The outer body of a 10 A C13 connector, 200,000 a year, has to fit a C14 inlet, give fingers a hold against 50 N, and keep a 133 N pull on the cord away from the crimps inside. Its nose is 23 x 15.6 mm and at least 18 mm long, with 5.5 mm chamfers on the earth side, and pins of 2 x 4 mm enter at (0, 2), (-7, -2) and (7, -2) mm from the face's centre. Inside sits a sealed hard contact housing, about 21 x 13 mm, from 1.2 to 26.5 mm behind the face; three 3.4 mm cores leave its rear at (-7, 0), (0, 0) and (7, 0) mm and gather into the cord's 10 mm PVC jacket, which starts at 40 mm and will be dressed sharply sideways, neighbours leave 30 x 20 mm round the grip and 80 mm of length, and the material must be V-0.

A jacket of PVC bonds best to PVC, so the body is a V-0 plasticised PVC of 85 Shore A, insert moulded round the housing, cores and jacket.

The nose is 18.5 mm long. Its 1.2 mm front skin has 3 x 5.5 mm openings, wider than the pins so that the soft edge does not drag on them.

The grip swells to 25.5 x 16.5 mm, narrows to a waist of 19.5 x 14 mm, and ends in a 22.5 x 17.5 mm collar that fingers pull against. Shallow panels on both wide faces take the rating.

The last 27 mm hold the jacket. The 7 mm ahead of the first slot would alone carry 133 N at 0.6 MPa. The tail tapers from 15 to 13 mm, and five 1.5 mm slots, above and below by turns, close on the inside of a bend and spread it.

The mould parts in the middle of the narrow sides. The slots open along its pull, and the grip's sides lean 2 degrees.

CAD program (FreeCAD, mm):

```python
"""C13 body."""

import FreeCAD as App
import Part
from FreeCAD import Vector
from math import cos, pi, radians, sin, tan

DRAFT = 0.6  # the nose's sides, from the parting
LEAN = 2  # the grip's sides and ends, from the parting
CORD_D = 10
CORE_D = 3.4
LAY_R = 2.05
CORE_LEAD, CROTCH_L, CROTCH_R = 0.5, 5.5, 1.2
C13_BOW = (1.5, 3)
JACKET_L = 27  # bonded into each body
CORD_STUB = 20  # the cord behind a tail, on which the moulds shut
LAY = {"earth": 90, "line": 210, "neutral": 330}  # degrees round the cord at the C13
NOSE_W, NOSE_H, NOSE_L, NOSE_CHAMFER, NOSE_R = 23, 15.6, 18.5, 5.5, 3.5
MOUTH = (3, 5.5)
C13_PITCH, C13_OFFSET = 14, 4
SOCKETS = {
    "earth": App.Placement(Vector(0, C13_OFFSET / 2, 0), App.Rotation()),
    "line": App.Placement(Vector(-C13_PITCH / 2, -C13_OFFSET / 2, 0), App.Rotation(Vector(0, 0, 1), 180)),
    "neutral": App.Placement(Vector(C13_PITCH / 2, -C13_OFFSET / 2, 0), App.Rotation(Vector(0, 0, 1), 180)),
}
C13_GRIP = [(17, 23.5, 15), (20, 25.5, 16.5), (22, 25.5, 16.5), (34, 19.5, 14), (39.5, 22.5, 17.5), (41, 22.5, 17.5), (46, 18, 13)]
C13_GRIP_R, C13_COLLAR_END, C13_END, C13_TAIL_D = 3.5, 43.5, 67, (15, 13)
C13_TAIL_SLOTS = [48, 52, 56, 60, 64]  # above and below by turns
C13_PANEL = (14, 12, 20.5, 7.9)  # rating panel's cutter: width, length, front edge, floor; the grip falls below that floor at about z = 26
C13_JACKET = C13_END - JACKET_L
TAIL_SLOT_W, TAIL_EDGE, PANEL_R = 1.5, 0.8, 1
CORE_Y = -2
SKIN, POCKET_Z = 1.2, 4  # back of the front skin, and front of the housing's pockets
CARRIER_END, CAP_END, CARRIER_WALL, LIVE_ROOF = 24.5, 26.5, 1.1, 1.8
CARRIER_R, VALLEY_R, KNEE_R, HAUNCH_R, CARRIER_DRAFT = 1.8, 0.6, 2, 2.9, 0.5
POCKET_W = 4.4
POCKET_H = 4.6
GROOVE_Y = -3.65
ARM_W, ARM_T, ARM_END, ARM_PLAY = 3.6, 1, 14.5, 0.1
PIN_GATE_D = 1.6
SCAR_H = 0.15
CARRIER_GATE = Vector(C13_PITCH / 4, 0, SKIN)
CAP_GATE, EARTH_CAP_GATE = Vector(C13_PITCH / 2, -C13_OFFSET, CAP_END), Vector(0, C13_OFFSET, CAP_END)


def along(z0, z1, d):
    """A round length on the axis."""
    return Part.makeCylinder(d / 2, z1 - z0, Vector(0, 0, z0))


def scar(gate, d=PIN_GATE_D):
    return Part.makeCylinder(1.2 * d / 2, 2 * SCAR_H, gate - Vector(0, 0, SCAR_H))


def outline(corners):
    """A closed flat outline, from the point and radius of each corner."""
    arcs, starts, ends = [], [], []
    for k, (point, r) in enumerate(corners):
        if not r:
            arcs.append(None)
            starts.append(point)
            ends.append(point)
            continue
        back = (corners[k - 1][0] - point).normalize()
        ahead = (corners[(k + 1) % len(corners)][0] - point).normalize()
        half_angle = back.getAngle(ahead) / 2
        reach = r / tan(half_angle)
        middle = point + (back + ahead).normalize() * (r / sin(half_angle) - r)
        starts.append(point + back * reach)
        ends.append(point + ahead * reach)
        arcs.append(Part.Arc(starts[-1], middle, ends[-1]).toShape())
    edges = []
    for k, arc in enumerate(arcs):
        if arc:
            edges.append(arc)
        edges.append(Part.LineSegment(ends[k], starts[(k + 1) % len(corners)]).toShape())
    return Part.Wire(edges)


def mirrored(half):
    """An outline that is symmetric about the y axis, from x, y and radius of the corners on one side."""
    corners = half + [(-x, y, r) for x, y, r in reversed(half)]
    return outline([(Vector(x, y, 0), r) for x, y, r in corners])


def wire(path, d):
    """A round section along a path."""
    start = path.Edges[0].valueAt(path.Edges[0].FirstParameter)
    section = Part.Wire(Part.Circle(start, Vector(0, 0, 1), d / 2).toShape())
    return path.makePipeShell([section], True, False)


def grip_size(rows, z):
    """Half the width and height of a grip at z."""
    a, b = next((a, b) for a, b in zip(rows, rows[1:]) if z <= b[0])
    blend = (1 - cos(pi * (z - a[0]) / (b[0] - a[0]))) / 2
    return [(a[k] + (b[k] - a[k]) * blend) / 2 for k in (1, 2)]


def grip(rows, r, z0, z1):
    """A grip from z0 to z1 that flows from row to row; its sides and ends lean in from the parting."""
    lean = tan(radians(LEAN))
    sections = []
    for z in range(rows[0][0], rows[-1][0] + 1):
        x, y = grip_size(rows, z)
        top = x - y * lean
        row = mirrored([(top, -y, r), (x, 0, 0), (top, y, r)])
        sections.append(row.translated(Vector(0, 0, z)))
    y = rows[0][1]
    side = [(0, z0), (y, z0 + y * lean), (y, z1 - y * lean), (0, z1), (-y, z1 - y * lean), (-y, z0 + y * lean), (0, z0)]
    ends = Part.Face(Part.makePolygon([Vector(-y, b, c) for b, c in side])).extrude(Vector(2 * y, 0, 0))
    return Part.makeLoft(sections, True, False, False, 8).common(ends)


def tail(z0, z1, diameters):
    """The tapered strain relief behind a collar."""
    root, end = (d / 2 for d in diameters)
    side = outline([
        (Vector(0, 0, z0 - 1), 0),
        (Vector(root, 0, z0 - 1), 0),
        (Vector(end, 0, z1 - TAIL_EDGE / 2), TAIL_EDGE),
        (Vector(CORD_D / 2, 0, z1), 0),
        (Vector(0, 0, z1), 0),
    ])
    return Part.Face(side).revolve(Vector(0, 0, 0), Vector(0, 0, 1), 360)


def tail_slot(z, start):
    """A slot across a tail that opens toward +y, with its round end at y = start."""
    end, mouth = TAIL_SLOT_W / 2, TAIL_SLOT_W / 2 + CORD_D * tan(radians(LEAN / 2))
    side = outline([
        (Vector(-CORD_D, start, z - end), 0.8 * end),
        (Vector(-CORD_D, start + CORD_D, z - mouth), 0),
        (Vector(-CORD_D, start + CORD_D, z + mouth), 0),
        (Vector(-CORD_D, start, z + end), 0.8 * end),
    ])
    return Part.Face(side).extrude(Vector(2 * CORD_D, 0, 0))


def panels(width, length, front, floor):
    """The shallow rating panels on both wide faces of a grip."""
    x = width / 2
    corners = [(-x, front), (x, front), (x, front + length), (-x, front + length)]
    panel = Part.Face(outline([(Vector(a, -floor, c), PANEL_R) for a, c in corners])).extrude(Vector(0, -1, 0))
    return Part.makeCompound([panel, panel.mirror(Vector(0, 0, 0), Vector(0, 1, 0))])


def fan(terminal, angle, start, jacket, bow=None):
    """A core's way from its terminal to its place in the jacket's mouth."""
    x, y = terminal.x, terminal.y
    straight = start + CORE_LEAD
    stops = [Vector(x, y, straight)]
    if bow:
        stops.append(Vector(bow[0], bow[1], (straight + jacket) / 2))
    stops.append(Vector(LAY_R * cos(radians(angle)), LAY_R * sin(radians(angle)), jacket))
    way = [Part.LineSegment(Vector(x, y, start), stops[0]).toShape()]
    for a, b in zip(stops, stops[1:]):
        mid = (a.z + b.z) / 2
        curve = Part.BezierCurve()
        curve.setPoles([a, Vector(a.x, a.y, mid), Vector(b.x, b.y, mid), b])
        way.append(curve.toShape())
    return Part.Wire(way)


def c13_fan(pole):
    terminal = SOCKETS[pole].multVec(Vector(0, CORE_Y, 0))
    return fan(terminal, LAY[pole], CAP_END, C13_JACKET, C13_BOW if pole == "earth" else None)


def crossing(path, z):
    """The point at height z on a path that climbs all the way."""
    edge = next(e for e in path.Edges if e.valueAt(e.LastParameter).z > z - 1e-6)
    low, high = edge.FirstParameter, edge.LastParameter
    for _ in range(40):
        middle = (low + high) / 2
        if edge.valueAt(middle).z < z:
            low = middle
        else:
            high = middle
    point = edge.valueAt(high)
    return Vector(point.x, point.y, z)


def fanned(fans, jacket):
    """The cores behind their terminals, with the narrow room between them at the jacket's mouth left unfilled"""
    sections = []
    for z in (jacket - CROTCH_L, jacket - CROTCH_L / 2, jacket):
        points = [crossing(path, z) for path in fans]
        triangle = Part.makePolygon(points + points[:1])
        sections.extend(triangle.makeOffset2D(CROTCH_R).Wires)
    cores = Part.makeLoft(sections, True, True)
    for path in fans:
        cores = cores.fuse(wire(path, CORE_D))
    return cores


def growth(z):
    """How far the draft has widened the carrier and its pockets at z."""
    return (z - POCKET_Z) * tan(radians(CARRIER_DRAFT))


def carrier_outline(z):
    """A wall round each of the three pockets."""
    wall, row = CARRIER_WALL + growth(z), C13_PITCH / 2
    x, roof, floor = POCKET_W / 2 + wall, (C13_OFFSET + POCKET_H) / 2 + wall, wall - GROOVE_Y - C13_OFFSET / 2
    under = CARRIER_WALL - LIVE_ROOF - roof
    half = [(row - x, -floor, VALLEY_R), (row - x, under, CARRIER_R), (row + x, under, KNEE_R),
            (row + x, floor, HAUNCH_R), (x, floor, VALLEY_R), (x, roof, CARRIER_R)]
    return mirrored(half).translated(Vector(0, 0, z))


def carrier_blank():
    return Part.makeLoft([carrier_outline(z) for z in (SKIN, CARRIER_END)], True, True)


def pin_slots(size, depth):
    width, height = size
    corner = Vector(width / 2, height / 2, 0)
    return Part.makeCompound([Part.makeBox(width, height, depth, socket.Base - corner) for socket in SOCKETS.values()])


def across(width, z, front, rear, behind):
    """A drafted bar across the earth pocket, from z to so far behind the carrier's rear face.
    It stands out above and below by so much at its front, and at that face."""
    height = POCKET_H / 2 - GROOVE_Y + 2 * (CARRIER_WALL + growth(CARRIER_END))
    middle = C13_OFFSET / 2 + (POCKET_H / 2 + GROOVE_Y) / 2
    sections = []
    for level, w, h in (
        (z, width, height + 2 * front),
        (CARRIER_END, width + 2 * (growth(CARRIER_END) - growth(z)), height + 2 * rear),
    ):
        corners = [(-w, -h), (w, -h), (w, h), (-w, h), (-w, -h)]
        sections.append(Part.makePolygon([Vector(x / 2, middle + y / 2, level) for x, y in corners]))
    bar = Part.makeLoft(sections, True, True)
    return bar.fuse(Part.Face(sections[-1]).extrude(Vector(0, 0, behind)))


def cap_blank():
    """The plate on the carrier's rear face, and the two arms as one block."""
    plate = Part.Face(carrier_outline(CARRIER_END)).extrude(Vector(0, 0, CAP_END - CARRIER_END))
    return plate.fuse(across(ARM_W, ARM_END, ARM_T, ARM_T + ARM_PLAY, CAP_END - CARRIER_END))


def c13_insert():
    """The sealed carrier, the cores and the jacket, as the melt meets them; the chinks round the arms are left unfilled"""
    core = carrier_blank().fuse(cap_blank())
    for gate in (CARRIER_GATE, CAP_GATE, EARTH_CAP_GATE):
        core = core.fuse(scar(gate))
    core = core.fuse(fanned([c13_fan(pole) for pole in LAY], C13_JACKET))
    return core.fuse(along(C13_JACKET, C13_END + CORD_STUB, CORD_D))


def c13_outside():
    """Nose, grip and slotted tail."""
    x, y, lean = NOSE_W / 2, NOSE_H / 2, tan(radians(DRAFT))
    half = [(x - y * lean, -y, NOSE_R), (x, 0, 0),
            (x - (y - NOSE_CHAMFER) * lean, y - NOSE_CHAMFER, NOSE_R), (x - NOSE_CHAMFER, y, NOSE_R)]
    body = Part.Face(mirrored(half)).extrude(Vector(0, 0, NOSE_L + 1))
    body = body.fuse(grip(C13_GRIP, C13_GRIP_R, NOSE_L, C13_COLLAR_END))
    body = body.fuse(tail(C13_COLLAR_END, C13_END, C13_TAIL_D))
    body = body.cut(panels(*C13_PANEL))
    for k, z in enumerate(C13_TAIL_SLOTS):
        body = body.cut(tail_slot(z, 0.2).rotated(Vector(0, 0, 0), Vector(0, 0, 1), 180 * k))
    return body


result = c13_outside().cut(c13_insert()).cut(pin_slots(MOUTH, SKIN)).removeSplitter()
Part.show(result)
```
